- Job: a coloured edging that shows the user where to grip a pool robot. It carries no lifting load, only knocks and rubbing fingers.
- Datum: centre plane (x), front wheel axis, rearward positive (y), ground (z), in mm.
- Shell: the mouth it edges has a flat floor at z 136.5, corners at x ±98 with radius 18, and ends that flare to x ±122 at z 172. The shell is 2.8 thick there and curves back as it rises.
- Liner behind the shell: floor from z 134.1 to 136.4, with 4 mm holes at x ±8, y −36; x ±32, y −35.5; x ±64, y −34.5. Its underside is open until the two are fitted to the shell.
- Environment: sun and chlorinated water; the colour must last.
- Need: 30,000 a year.

A separate piece gives a clean colour edge without painting. It is a U-shaped band 4 mm thick that lies along the mouth's floor and up both ends to z 168. Front and back follow the shell's curve: the face stands 1 mm proud, so a finger finds it, and the band runs 11 mm deep, past the shell's edge and over the liner.

I mould it in ASA, coloured through, because sun would fade or chalk a lesser plastic. Six pegs of 3.5 mm pass through the liner's holes and are staked with heat into heads 6 mm across and 1.2 mm high. That needs no screws, and nothing shows from the front. The pegs all point down, so they draw straight from the mould, and they stand on the floor part only, which leaves the flared ends free to settle against the mouth.

The heads start at z 134.1, on the liner's underside, so they hold the band down to the shell's edge; 0.4 mm lower they would leave the trim loose. The pegs are 3.5 mm across at the tip, and with their draft 3.62 mm where they enter the liner, which leaves 0.38 mm in a 4 mm hole. Pegs of 3.85 mm would be 3.96 mm across there, and leave 0.04 mm, too little for six pegs spread over 128 mm. They are moulded to reach 3.5 mm below the liner, which fills the heads.

The model, in FreeCAD:

```python
"""Handle trim, drawn with its pegs staked; staked = False gives them as moulded."""

import math
import FreeCAD as App
import Part
from FreeCAD import Vector

SIDES = (1, -1)  # left, right
DRAFT = 0.6  # degrees, the least on a moulded face


def paired(*spots):
    return [(side * x, y) for x, y in spots for side in SIDES]


HULL_RINGS = [
    (133, 108, [(40, -46), (86, -44), (117, -38), (137, -26), (154, -8), (161.4, 11), (162, 40),
                (162, 100), (162, 170), (162, 246), (162, 308), (160, 325), (141, 327), (60, 328)]),
    (152, 114, [(40, -32), (84, -30), (114, -24), (133, -13), (150, 2), (158, 21), (161, 48),
                (161.4, 100), (161.4, 170), (161.4, 244), (161, 303), (158, 321), (137, 324), (60, 325)]),
    (185, 120, [(40, -28), (82, -25), (111, -18), (130, -7), (145, 9), (152, 29), (155, 55),
                (156, 100), (156, 170), (156, 240), (156, 296), (153, 316), (130, 321), (60, 322)]),
]
MOUTH = [(98, 136.5, 18), (122, 172, 2)]
MOUTH_Z = MOUTH[0][1]
TRIM_T, TRIM_TOP, TRIM_PROUD, TRIM_DEPTH = 4, 168, 1, 10
TRIM_PEGS, PEG_D, PEG_HEAD = paired((8, -36), (32, -35.5), (64, -34.5)), 4, (6, 1.2)
LINER_Y = 10
LINER_T = 2.3


def rod(at, d, start, end, draft=0):
    """A pin going down from start, d across at its end; with draft it is thicker at its start."""
    base, down, length = Vector(at[0], at[1], start), Vector(0, 0, -1), start - end
    if draft:
        return Part.makeCone(d / 2 + length * math.tan(math.radians(draft)), d / 2, length, base, down)
    return Part.makeCylinder(d / 2, length, base, down)


def spline(poles):
    curve = Part.BSplineCurve()
    curve.buildFromPoles(poles, False, 3)
    return curve.toShape()


def ring(poles):
    half = [Vector(0, poles[0].y, poles[0].z), *poles, Vector(0, poles[-1].y, poles[-1].z)]
    return Part.Wire([spline(half), spline([Vector(-p.x, p.y, p.z) for p in half[::-1]])])


def between(a, b, share):
    return [p + (q - p) * share for p, q in zip(a, b)]


def blend(a, b, c):
    """Rings on a curve from ring a to ring c that is drawn toward b."""
    return [between(between(a, b, k / 4), between(b, c, k / 4), k / 4) for k in range(5)]


def walls():
    """The body's sides from step to waist, the band that the trim follows."""
    step, cheek, waist = [
        [Vector(x, y, nose + (tail - nose) * (y - row[0][1]) / (row[-1][1] - row[0][1])) for x, y in row]
        for nose, tail, row in HULL_RINGS
    ]
    return Part.makeLoft([ring(poles) for poles in blend(step, cheek, waist)], True, False, False, 8)


def handle_trough(depth, top):
    """The mouth's floor and ends, drawn back; depth is measured outward."""
    (x0, z0, radius), (x1, z1, _) = MOUTH
    slope = (x1 - x0) / (z1 - z0)
    floor = z0 - depth

    def end_x(z):
        return x0 + (z - z0) * slope + depth * math.hypot(1, slope)

    front = -90
    corners = [(end_x(floor), floor), (end_x(top), top), (-end_x(top), top), (-end_x(floor), floor)]
    profile = Part.makePolygon([Vector(x, front, z) for x, z in corners + corners[:1]])
    solid = Part.Face(profile).extrude(Vector(0, LINER_Y - front, 0))
    floor_edges = [e for e in solid.Edges if e.BoundBox.YLength > 50 and abs(e.CenterOfMass.z - floor) < 0.01]
    return solid.makeFillet(radius + depth, floor_edges)


staked = True

# d is at the pegs' tips; their draft makes them 0.12 thicker where they enter the liner's holes, PEG_D across
(head_d, head_h), d, under_liner = PEG_HEAD, PEG_D - 0.5, MOUTH_Z - 0.1 - LINER_T
end = under_liner - head_h * (1 if staked else (head_d / d) ** 2)

body = walls()
trim = handle_trough(-0.05, TRIM_TOP).cut(handle_trough(-TRIM_T, 220))
trim = trim.common(body.translated(Vector(0, -TRIM_PROUD, 0)))
trim = trim.cut(body.translated(Vector(0, TRIM_DEPTH, 0)))
pegs = [rod(at, d, MOUTH_Z + 1, end, draft=DRAFT) for at in TRIM_PEGS]
if staked:
    pegs += [rod(at, head_d, under_liner, end) for at in TRIM_PEGS]

result = trim.fuse(pegs).removeSplitter()
Part.show(result)
```
